Design the nut that holds a pump impeller on its shaft, in the middle of the incoming flow. Datum: the nut's seat in the hub; positive points into the flow.

The shaft carries an M12 × 1.25 right-hand thread from 2 to 16 mm. The hub has a 29 mm recess from 0 to 7, with a lead-in cone at its mouth and a 22 mm bore behind it. The flow passage round the nut is 55 mm across, but up to 24 mm the impeller's vanes reach in and leave 44 mm for the socket. Hydraulic thrust pulls the impeller against the nut with 1,600 N, and the seal spring adds 130 N. Tightening torque is 27 N m, with an ordinary socket. Liquid at up to 12 bar and 100 °C, water or mild chemicals, must not reach the thread or the steel shaft.

A plain nut would let liquid in along the thread, so this one is closed: tapped 19 mm deep from the hub side, with solid metal in front. It is 316, sawn from 30 mm hexagon bar, then turned and tapped.

A 28.92 mm nose fills the hub's recess. It carries a 2 mm O-ring in a 1.55 mm gland, about 22% squeezed, which closes the other way in. The thread is 3 mm deeper than the shaft reaches, so the nut seats on the hub and never on the shaft's end.

The nut bears on the hub between 22 and 28.1 mm across, at a mean radius of 12.6 mm, so its seat takes more of the torque than a common M12 nut's. With friction of 0.15 the thread takes about 1.17 N m for each kN and the seat 0.15 × 12.6 = 1.89 N m. At 27 N m the clamping force is about 27/3.06 = 8.8 kN, well above the 1.73 kN that pulls on it. The hexagon stands clear of the hub for the socket. From there the front tapers to 15 mm across, to part the incoming flow.

The model, in build123d:

```python
"""Impeller nut."""

from math import radians, tan
from build123d import *

HUB_RECESS = 7
NUT_RECESS_D = 29
NUT_AF, NUT_L, NUT_TAP = 30, 28, (12, 1.25, 19, 22)
SMALL_GROOVE_W = 2.8
SMALL_GLAND = 1.55
NUT_GROOVE_X = 2


def across(x):
    return Plane.YZ.offset(x)


def outline(points, plane=Plane.XY):
    """A face from corners (u, v) or (u, v, radius)."""
    with BuildSketch(plane) as face:
        Polygon(*[p[:2] for p in points], align=None)
        for u, v, radius in (p for p in points if len(p) == 3):
            fillet(face.vertices().sort_by_distance((u, v, 0))[0], radius)
    return face.sketch


def turned(points, degrees=360):
    """A solid of revolution about X from corners (x, r) or (x, r, radius)."""
    with BuildPart() as body:
        revolve(outline(points), Axis.X, degrees)
    return body.part


def groove(x, width, r, root):
    """Four corners of a section that runs toward +X."""
    return [(x, r), (x, root), (x + width, root), (x + width, r)]


def tap_drill(d, pitch):
    return round(d - pitch, 1)


def tapped_hole(d, pitch, thread_depth, drilled_depth):
    """A blind hole along +X, with the point of a 140 degree drill."""
    r = tap_drill(d, pitch) / 2
    return turned([(0, 0), (0, d / 2), (thread_depth, d / 2), (thread_depth, r), (drilled_depth, r), (drilled_depth + r * tan(radians(20)), 0)])


NUT_NOSE_R = NUT_RECESS_D / 2 - 0.04
NUT_SECTION = [(0, NUT_NOSE_R - 0.4), (0.4, NUT_NOSE_R), *groove(NUT_GROOVE_X, SMALL_GROOVE_W, NUT_NOSE_R, NUT_RECESS_D / 2 - SMALL_GLAND),
               (HUB_RECESS + 1, NUT_NOSE_R), (HUB_RECESS + 3, 17.5), (NUT_L - 10, 17.5), (NUT_L, 7.5)]

with BuildPart() as nut:
    with BuildSketch(across(0)):
        RegularPolygon(NUT_AF / 2, 6, major_radius=False)
    extrude(amount=NUT_L)
    add(turned([(0, 0), *NUT_SECTION, (NUT_L, 0)]), mode=Mode.INTERSECT)
    add(tapped_hole(*NUT_TAP), mode=Mode.SUBTRACT)

result = nut.part
```
